Four people carry a patrol robot up stairs, each by one handle on its side walls. Design that handle.

Datum: the wall's outer face and the line through its two mounting holes.

- The wall has two 6.6 mm holes, 135 mm apart on a level line. It is 6 mm thick there, and a fitter can reach its back.
- A cover's lower edge hangs 13 mm above the hole line, 4 mm out from the wall.
- A wheel stands right under the grip; the top of its tyre is 57 mm below the hole line.
- Nothing may stand more than 70 mm out from the wall, or it would catch in gateways before the wheels do.
- A gloved hand needs 100 mm of width and 35 mm of depth.
- Load: 300 N upward, when only two of the four people are lifting 61 kg.
- Rain, knocks against door frames, no upkeep.
- 600 a year.

A bent round bar does this with one piece and no welds. I choose 12 mm rod in 304 stainless, which needs no paint where gloves and door frames would rub it off.

The rod's centreline stands 48 mm out. That leaves 42 mm for the fingers, or 38 mm beside the cover, and the handle ends 54 mm from the wall. The bends have a 16 mm centreline radius, which keeps 103 mm of straight grip. The rod's top is 7 mm below the cover's edge, and its underside is 51 mm above the tyre, which is room for the glove.

Each leg is drilled and tapped M6, 16 mm deep, in its end, so the screws come from inside and nothing shows or loosens outside. The thread makes the foot the weakest section. 300 N at 48 mm gives 7.2 N m a leg; on a 12 mm bar with a 6 mm hole that is 45 MPa, far below the yield of about 200 MPa.

The model, in build123d:

```python
"""Handle. The origin is midway between the holes, on the wall's outer face; x runs along the hole line, y up and z out from the wall."""

import math
from collections import namedtuple
from build123d import *

SIDES = (-1, 1)
X, Y, Z = Vector(1, 0, 0), Vector(0, 1, 0), Vector(0, 0, 1)
PITCH = {2: 0.4, 3: 0.5, 4: 0.7, 5: 0.8, 6: 1, 12: 1.75}
HANDLE_LEGS = (155, 290)
HANDLE_OUT = 48
HANDLE_D = 12
HANDLE_R = 16


def place(point, way=Z, across=None):
    """A frame at the point, with its z along the way."""
    way = Vector(way)
    return Location(Plane(point, x_dir=across or (X if abs(way.X) < 0.9 else Y), z_dir=way))


def both_sides(half):
    """A whole outline from its half on +x."""
    return [*half, *[(-p[0], *p[1:]) for p in reversed(half) if p[0]]]


def outline(points):
    """A polygon; a third number rounds that corner."""
    turn = sum(a[0] * b[1] - a[1] * b[0] for a, b in zip(points, [*points[1:], points[0]]))
    with BuildSketch() as sketch:
        Polygon(*[tuple(p[:2]) for p in (points if turn > 0 else points[::-1])], align=None)
        for x, y, *radius in points:
            if radius and radius[0]:
                fillet(sketch.vertices().sort_by_distance((x, y, 0))[0], radius[0])
    return sketch.sketch


def turned(profile):
    """A round body about z from its section, (radius, z) by (radius, z)."""
    section = Plane.XZ * outline(profile)
    with BuildPart() as body:
        revolve(section, Axis.Z)
    return body.part


Holes = namedtuple("Holes", "points along d depth thread head sink through ream", defaults=(0, None, 0, False, 0))


def drill_size(h):
    return round(h.d - PITCH[h.d], 2) if h.thread else round(h.d - 0.2, 1) if h.ream else h.d


def drill(*tables):
    for h in tables:
        core, wide = drill_size(h) / 2, h.thread or h.ream
        mouth = [(h.head[0] / 2, 0), (h.head[0] / 2, h.head[1]), (h.d / 2, h.head[1])] if h.head else [(h.sink / 2, 0), (h.d / 2, (h.sink - h.d) / 2)] if h.sink else [(h.d / 2, 0)]
        end = [(h.d / 2, h.depth), (0, h.depth)] if h.through else [*([(h.d / 2, wide), (core, wide)] if wide else []), (core, h.depth), (0, h.depth + core * math.tan(math.radians(20)))]
        hole = turned([(0, 0), *mouth, *end])
        with Locations(*[place(p, h.along) for p in h.points]):
            add(hole, mode=Mode.SUBTRACT)


HANDLE_SPAN = HANDLE_LEGS[1] - HANDLE_LEGS[0]
HANDLE_HOLES = Holes([(s * HANDLE_SPAN / 2, 0, 0) for s in SIDES], Z, 6, 19, 16)

with BuildPart() as handle:
    with BuildLine(Plane.XZ) as path:
        FilletPolyline(*both_sides([(HANDLE_SPAN / 2, 0), (HANDLE_SPAN / 2, HANDLE_OUT)]), radius=HANDLE_R)
    with BuildSketch(), Locations((HANDLE_SPAN / 2, 0)):
        Circle(HANDLE_D / 2)
    sweep(path=path.line)
    drill(HANDLE_HOLES)

result = handle.part
```
